Please design the stay that holds the robot's lower side skirt out from the hull. Take the screw point on the skirt's inner face as datum. The hull side, a 10 mm steel plate, is 182.3 mm from it, measured square to the plate. The skirt is 2 mm sheet and stands at 7.3° to the hull side in plan. An M8 × 16 button screw comes through it, square to the sheet, and must come out again whenever the skirt is removed. The hull end is permanent.

Allow for 500 N across the outer end, from someone stepping on the skirt. A damper passes nearby, so stay within 24 mm of the screw's axis. Mud and water reach everything here. The same piece must serve both sides of the robot. We need 160 a year.

A plain round bar does this with two cuts and one tapped hole. It is sawn from 20 mm S235, which welds readily to the hull and is painted with it.

The bar stands square to the skirt, so the screw head lies flat. Its length on the axis is 182.3 / cos 7.3° = 183.8 mm. The hull end is sawn at 7.3° to sit flat on the plate for welding. Because the bar is round, turning it half a turn makes the same piece fit the other side.

At the weld, 500 N × 184 mm = 92 Nm. A 20 mm bar has a section modulus of 785 mm³, so it sees 117 MPa, half of its yield strength, and its end moves by about 0.6 mm.

The M8 thread is 20 mm deep. The screw uses 14 mm after passing the sheet, so it can't bottom before the skirt is tight.

The part in CadQuery (millimetres):

```python
"""Long skirt stay."""

from math import cos, radians, tan
import cadquery as cq

PITCH = {3: 0.5, 4: 0.7, 5: 0.8, 6: 1, 8: 1.25, 10: 1.5, 12: 1.75, 16: 2, 20: 2.5}
HULL_W = 300
STAY_THREAD = 20
STAY_D = 20
SKIRT_STAYS = [(-800, 440), *((100, z) for z in (330, 604))]
SKIRT_REAR = (-1050, 335)
SKIRT_FLARE = 7.3


def tapped(d, depth):
    """A blind tapped hole, drilled three pitches deeper than its thread."""
    pitch = PITCH[d]
    thread = cq.Workplane("XY").circle(d / 2).extrude(-depth)
    drill = cq.Workplane("XY").circle(round(d - pitch + 0.01, 1) / 2).extrude(-(depth + 3 * pitch))
    return thread.union(drill)


def skirt_stay_length(x):
    y = SKIRT_REAR[1] + (x - SKIRT_REAR[0]) * tan(radians(SKIRT_FLARE))
    return (y - HULL_W) / cos(radians(SKIRT_FLARE))


def stay(length, thread, mitre=0.0):
    """A round bar from z = 0, where it is tapped, down to the end that is welded on."""
    drop = STAY_D * tan(radians(mitre))
    waste = (
        cq.Workplane("XZ")
        .polyline([
            (-STAY_D, -length + drop),
            (STAY_D, -length - drop),
            (STAY_D, -length - 3 * STAY_D),
            (-STAY_D, -length - 3 * STAY_D),
        ])
        .close()
        .extrude(STAY_D, both=True)
    )
    return (
        cq.Workplane("XY")
        .circle(STAY_D / 2)
        .extrude(-length - 2 * STAY_D)
        .cut(waste)
        .cut(tapped(thread, STAY_THREAD))
    )


result = stay(skirt_stay_length(SKIRT_STAYS[1][0]), 8, SKIRT_FLARE)
```
